Behind an opening in the side of a laboratory instrument lies its 230 V mains compartment. The part shuts that opening, and a technician removes it for repairs.

Requirements, in millimetres from the opening's centre on the wall's outer face:

- The wall is 4 thick. At their outer ends the opening is 58.7 long and 73.7 high, and the rebate round it 63.9 × 78.9 and 2 deep. The walls of both narrow inward by 2.5° a side, so that the opening is 58.6 × 73.6 at the wall's inner face.
- The rebate's rear edge has a pocket 8 long and 0.5 deep at mid-height.
- An M3 nut sits in a steel tab 18 to the rear and 17 up; the tab's face lies 5.8 behind the wall's outer face. The tab stands upright and square to the instrument; the wall leans in by 0.8° toward the top and 0.7° toward the rear.
- It must come off only with a tool, and stay in place while the screw is being fitted.
- Outside flush with the wall, with no screw head standing proud.
- Must not feed a flame; takes a wiping hand's 20 N.
- 400 a year for five years.

A flush plate with clips and a sunk screw seat is one moulding, and 2,000 pieces carry a small mould. ABS V0 meets the flame requirement.

The plate is 2 mm thick, as deep as the rebate, with 0.2 to 0.26 mm play all round. Two barbs, 8 mm long and 1.3 mm thick, stand at the middle of the top and bottom edges. Each reaches about 0.3 mm behind the wall, so the cover holds itself while the screw goes in. Both barb faces are ramped, and the plate bows to let them pass. The push needed is still to be tested.

The screw makes removal a tool job. Its head sits in a well 6.2 mm wide, on a floor 2.5 mm thick that rests on the steel tab. That puts the seat 3.3 mm below the surface, enough for a 2.4 mm pan head.

With the screw out, the barbs still hold the cover, and a plain flush plate gives nothing to pull or lever it by. So the middle of the front edge has a notch for a screwdriver's tip, 8 mm long and 1.5 mm deep. Round the notch the plate is hollowed 0.5 mm further from underneath, which leaves a lip 0.6 mm thick. A tip 0.8 mm thick can lean 45° under this lip and lift it. In a notch 1 mm deep, with a bevel of 1 mm × 45° underneath, it could lean only 22°, and would push the plate to the rear more than out. Notch and hollow together reach 2 mm in. That is within the 2.3 mm by which the plate overlaps the rebate's floor, so the compartment stays shut.

The mould's gate is at the rear edge, where the rebate's pocket takes the stub it leaves. Slides form the barbs' undercuts; the notch needs none.

CAD program (FreeCAD, mm):

```python
"""Service cover. It shuts the mains compartment, so it comes off only with a screwdriver. The plate bows to let its two barbs in and out.

The cover is drawn with z = 0 on the wall's outer face and z out of it, x to the front and y up; the opening's centre is at x = -150, y = 282.
The places in the constants are the instrument's own: x inward from the left wall's lower front corner, y to the rear, z up; beside the screw the wall's outer face is at x = 6.2.
SERVICE is the rebate's size 1 outside the wall, where its taper starts, and COVER_PLAY is taken from that size."""

import math
import FreeCAD as App
import Part
from FreeCAD import Vector

FOOT_H = 8
WALL = 4
LEAN, DRAFT = 0.8, 0.7  # degrees: the walls lean in toward the top; draft along y
SEAM_Y = 20
SERVICE, SERVICE_AT, SERVICE_SCREW_AT, SERVICE_WELL = (64, 79), (170, 290), (188, 307), 6.2
SERVICE_FLOOR, SERVICE_EAR = 2.5, (12, 16)  # the cover's screw goes into the steel tab: the x of the tab's face, and the tab's height
BARB_L, BARB_T, BARB_H, BARB_RAMPS = 8, 1.3, 0.4, (1, 1.4, 3.5)  # the cover's barbs; behind the wall, where the back ramp, the crest and the lead-in end
COVER_T, REBATE, COVER_PLAY = 2, 2.5, 0.3
PRY_NOTCH = (8, 1.5, 0.6, 0.5)  # in the front edge, for a screwdriver's tip: its length and depth; thickness and overhang of the lip round it
CLEAR = {2: 2.4, 2.5: 2.9, 3: 3.4, 4: 4.5}
LEFT = Vector(-1, 0, 0)
RIGHT = Vector(1, 0, 0)


def tan(angle):
    return math.tan(math.radians(angle))


def peg(place, way, d, height, taper):
    """A round boss that rises from its place."""
    return Part.makeCone(d / 2, d / 2 - height * tan(taper), height, place, way)


def tapered_block(x, y, z, length, width, height, taper):
    """A block centred on x and y that narrows from z to z + height."""
    wires = []
    for level, inset in ((z, 0), (z + height, abs(height) * tan(taper))):
        a, b = length / 2 - inset, width / 2 - inset
        corners = [Vector(x + i * a, y + j * b, level) for i, j in ((-1, -1), (1, -1), (1, 1), (-1, 1))]
        wires.append(Part.makePolygon(corners + corners[:1]))
    return Part.makeLoft(wires, True, True)


FLANK = App.Placement(
    Vector(0, SEAM_Y, FOOT_H),
    App.Rotation(Vector(-tan(DRAFT), -1, 0), Vector(0, 0, 0), Vector(-1, tan(DRAFT), tan(LEAN)), "ZXY"),
)


def on_flank(y, z):
    """Where a point of the left wall lies in FLANK."""
    return SEAM_Y - y, z - FOOT_H


SERVICE_SCREW = Vector(SERVICE_EAR[0] - SERVICE_FLOOR, *SERVICE_SCREW_AT)
SERVICE_SEAT = FLANK.inverse().multVec(SERVICE_SCREW)
SCREW_AXIS = FLANK.inverse().Rotation.multVec(LEFT)


def service_well():
    well = peg(SERVICE_SEAT, SCREW_AXIS, SERVICE_WELL, 2 * COVER_T, -2)
    return well.fuse(peg(SERVICE_SEAT, SCREW_AXIS * -1, CLEAR[3] + 0.2, SERVICE_FLOOR, 2))


u, v = on_flank(*SERVICE_AT)
cover = tapered_block(u, v, 0, SERVICE[0] - 2 * COVER_PLAY, SERVICE[1] - 2 * COVER_PLAY, -COVER_T, 1)

edge = SERVICE[1] / 2 - REBATE - 0.3
back, crest, tip = (-WALL - depth for depth in BARB_RAMPS)
barb = [(0, -COVER_T), (0, -WALL), (BARB_H, back), (BARB_H, crest), (-0.2, tip), (0.1 - BARB_T, tip), (-BARB_T, -COVER_T)]
for k in (-1, 1):
    points = [Vector(u - BARB_L / 2, v + k * (edge + a), n) for a, n in barb]
    profile = Part.Face(Part.makePolygon(points + points[:1]))
    cover = cover.fuse(profile.extrude(RIGHT * BARB_L))

cover = cover.fuse(peg(SERVICE_SEAT - SCREW_AXIS * SERVICE_FLOOR, SCREW_AXIS, SERVICE_WELL + 3, SERVICE_FLOOR + COVER_T, -2))
cover = cover.removeSplitter()
cover = cover.cut(service_well())

# The notch, and the hollow under its lip; both widen toward the inside, so that the mould draws them without a slide
length, depth, lip, overhang = PRY_NOTCH
for grow, height in ((0, COVER_T + 1), (overhang, COVER_T - lip)):
    cover = cover.cut(tapered_block(u + SERVICE[0] / 2 - COVER_PLAY, v, -COVER_T, 2 * (depth + grow), length + 2 * grow, height, 1))

result = cover.removeSplitter()
Part.show(result)
```
